Each air pad of a measuring machine tilts freely on the end of an adjusting screw, which sets the pad's distance from its housing.

- The pad holds a hardened ring with a 90° cone, 8.4 mm wide at its mouth and 4.4 mm at its bottom.
- A rubber washer of 7 mm bore, 1.4 to 2.9 mm above the pivot point, must keep the pad hanging on the screw.
- The pad's back lies 4 mm above the pivot.
- The housing has an M12 x 1 thread from 6 to 27 mm above the pivot, then a 6 mm lock nut. In sprung pads the pivot sits about 1 mm higher, so all these heights are 1 mm less.
- Thrust is up to 2100 N.
- It is adjusted from behind, in places with only 38 mm free beyond the housing.
- 1620 a year.

A ball in a cone tilts every way and stays centred, so the screw ends in an 8 mm ball. On a 90° cone it touches at a diameter of 8 x sin 45° = 5.7 mm, well inside the ring's 4.4 to 8.4 mm.

Just above its equator the ball steps down to a 6 mm neck. The 7 mm washer snaps over the ball and sits loosely round the neck, so it holds the pad without steering it. The neck carries 2100 N / 28.3 mm² = 74 MPa. It ends 5.3 mm above the pivot, clear of the pad's back, and there the M12 x 1 thread begins.

The screw ends at 34 mm, 1 to 2 mm beyond the lock nut. A 4 mm hexagon socket in that end takes a plain bent key, which fits the narrow space.

It is turned from C45, because the ball must be hardened against wear while the thread stays tough.

The part in CadQuery (millimetres):

```python
"""Pad screw. The ball's centre is the origin; M12 x 1."""

import math
import cadquery as cq

BALL_R, BALL_LAND, PAD_SCREW_NECK_D, PAD_SCREW_NECK = 4, 0.3, 6, 5.3
PAD_SCREW_M = 12
PAD_SCREW_L = 34
PAD_SCREW_KEY = 4
PAD_SCREW_SOCKET = 5
PAD_SCREW_BORE = 8

r, neck = PAD_SCREW_M / 2, PAD_SCREW_NECK_D / 2
screw = (
    cq.Workplane("XZ")
    .moveTo(0, -BALL_R)
    .threePointArc((BALL_R * math.sqrt(0.5), -BALL_R * math.sqrt(0.5)), (BALL_R, 0))
    .lineTo(BALL_R, BALL_LAND)
    .lineTo(neck, BALL_LAND)
    .lineTo(neck, PAD_SCREW_NECK)
    .lineTo(r - 0.8, PAD_SCREW_NECK)
    .lineTo(r, PAD_SCREW_NECK + 0.8)
    .lineTo(r, PAD_SCREW_L - 0.8)
    .lineTo(r - 0.8, PAD_SCREW_L)
    .lineTo(0, PAD_SCREW_L)
    .close()
    .revolve(360, (0, 0), (0, 1))
)

top = cq.Workplane("XY", origin=(0, 0, PAD_SCREW_L))
screw = screw.cut(top.circle(PAD_SCREW_KEY / 2).extrude(-PAD_SCREW_BORE))
screw = screw.cut(top.polygon(6, 2 * PAD_SCREW_KEY / math.sqrt(3)).extrude(-PAD_SCREW_SOCKET))

result = screw
```
